- Closes the front of a toy robot's battery box over its circuit board. Datum: middle of the box's underside, x forward, z up.
- It meets the base's rim at z = 12, from x = 24 to the front at x = 50; the box is 63 mm wide.
- The board's top lies at z = 12. Two 2.2 mm thread-forming screws come up through it at (33, ±24) and reach 5.2 mm beyond.
- A push button's cap, 7 mm across, stands at (33, 9). Its 8.8 mm flange rises to z = 22.8, and the cap must not come out.
- A 3 mm lamp at (31, -9.4) ends at z = 20.2 and must be seen.
- An infrared receiver, 6.4 mm wide, looks forward at y = 0, z = 16.8.
- Behind it is a lid, its top at z = 24, whose two tongues (y = ±18, 6 mm wide, tops at z = 22.3) tuck 2.4 mm under this part.
- One a set, 20,000 a year.

The roof lies between the tongues at 22.3 mm and the lid's top at 24 mm, which gives a 1.6 mm wall. The cover is injection moulded in ABS, clear green like a tinted window.

Two bosses, 4.8 mm at the root, hang from the roof down to the board and clamp it, so the same two screws hold board and cover. Their pilot holes are 9.4 mm deep, more than the screws reach.

The cap's hole is 7.6 mm, too small for the 8.8 mm flange, which keeps the cap in. A pocket 10.2 mm wide and 0.6 mm deep gives the flange room to rise. A low collar surrounds the hole outside.

The receiver looks through an open arch, 6.6 mm wide and 8.4 mm high. It starts at the rim, so the core forms it without a slide. A 2.4 mm hole shows the lamp.

The model, in build123d:

```python
"""Box cover."""

import math
from functools import cache
from build123d import *

DRAFT, FULL_DRAFT = 0.5, 1  # on ribs and flat faces; on round faces and shells
PILOT = 1.75
BOSS = 4.4
BOX_LENGTH, BOX_WIDTH, BOX_HEIGHT, BOX_WALL = 100, 63, 24, 1.6
BOX_SHOULDER = 5
BOX_EDGE = 2.6
BOX_SEAM = 12
LID_X = 24
BOX_SCREWS = [(33, -24), (33, 24)]
BOSS_DIMPLE = (1.4, 0.4)
CAP_COLLAR = (11.5, 0.5)
SWITCH_AT = (33, 9)
LAMP_AT = (31, -9.4)
CAP_D = 7
CAP_POCKET = 10.2
CAP_POCKET_DEPTH = 0.6
UP = (Align.CENTER, Align.CENTER, Align.MIN)
DOWN = (Align.CENTER, Align.CENTER, Align.MAX)


def lean(height, draft=DRAFT):
    return abs(height) * math.tan(math.radians(draft))


@cache
def taper_pin(diameter, root, tip, draft=FULL_DRAFT):
    """A round boss or core pin along z, of this diameter at its root and drafted toward its tip."""
    with BuildPart() as pin:
        with BuildSketch(Plane.XZ):
            Polygon((0, root), (diameter / 2, root), (diameter / 2 - lean(tip - root, draft), tip), (0, tip), align=None)
        revolve(axis=Axis.Z)
    return pin.part


def inset(outline, by):
    return Face(outline.face().outer_wire().offset_2d(-by, kind=Kind.INTERSECTION))


def drafted(outline, root, tip, draft=DRAFT):
    """An outline drawn from the height root to the height tip, with draft toward the tip."""
    with BuildPart() as body:
        loft([Pos(Z=root) * outline.face(), Pos(Z=tip) * inset(outline, lean(tip - root, draft))], ruled=True)
    return body.part


def pilot(mouth, bottom):
    """The cored hole in which a screw cuts its thread."""
    return taper_pin(PILOT + 0.1, mouth, bottom, 0.7)


@cache
def box_half(seam, far, corner, wall=0.0):
    """The box from a seam to its floor or roof, or with a wall the room in it."""
    with BuildSketch() as plan:
        Rectangle(BOX_LENGTH - 2 * wall, BOX_WIDTH - 2 * wall)
    with BuildPart() as half:
        add(drafted(plan.sketch, seam, far - math.copysign(wall, far - seam), FULL_DRAFT))
        fillet(half.faces().sort_by(Axis.Z)[-1 if far > seam else 0].edges().filter_by(Axis.X), corner - wall)
        ends = half.faces().sort_by(Axis.X)
        fillet([edge for face in (ends[0], ends[-1]) for edge in face.edges() if abs(edge.center().Z - seam) > 0.1], BOX_EDGE - wall)
    return half.part


def eye_window():
    """An arch in the cover's front for the infrared receiver."""
    with BuildPart() as window:
        with BuildSketch(Plane.YZ.offset(BOX_LENGTH / 2 - 3)):
            with Locations((0, BOX_SEAM)):
                arch = Trapezoid(6.6, 8.4, 88, align=(Align.CENTER, Align.MIN))
            fillet(arch.vertices().group_by(Axis.Y)[-1], 2.8)
        extrude(amount=4)
    return window.part


roof = BOX_HEIGHT - BOX_WALL
with BuildPart() as cover:
    add(box_half(BOX_SEAM, BOX_HEIGHT, BOX_SHOULDER))
    add(box_half(BOX_SEAM, BOX_HEIGHT, BOX_SHOULDER, BOX_WALL), mode=Mode.SUBTRACT)
    split(bisect_by=Plane((LID_X, 0, BOX_SEAM), z_dir=(1, 0, -lean(1, 0.6))), keep=Keep.TOP)
    with Locations(*BOX_SCREWS):
        add(taper_pin(BOSS + 0.4, roof + 0.3, BOX_SEAM))
        add(pilot(BOX_SEAM, roof - 1), mode=Mode.SUBTRACT)
    with Locations(*[(x, y, BOX_HEIGHT) for x, y in BOX_SCREWS]):
        Cylinder(BOSS_DIMPLE[0] / 2, BOSS_DIMPLE[1], align=DOWN, mode=Mode.SUBTRACT)
    with Locations((*SWITCH_AT, BOX_HEIGHT)):
        Cone(CAP_COLLAR[0] / 2, CAP_COLLAR[0] / 2 - 2 * CAP_COLLAR[1], CAP_COLLAR[1], align=UP)
    with Locations((*SWITCH_AT, roof)):
        Hole(CAP_D / 2 + 0.3)
        Cylinder(CAP_POCKET / 2, CAP_POCKET_DEPTH, align=UP, mode=Mode.SUBTRACT)
    with Locations(LAMP_AT):
        Hole(1.2)
    add(eye_window(), mode=Mode.SUBTRACT)

result = cover.part
```
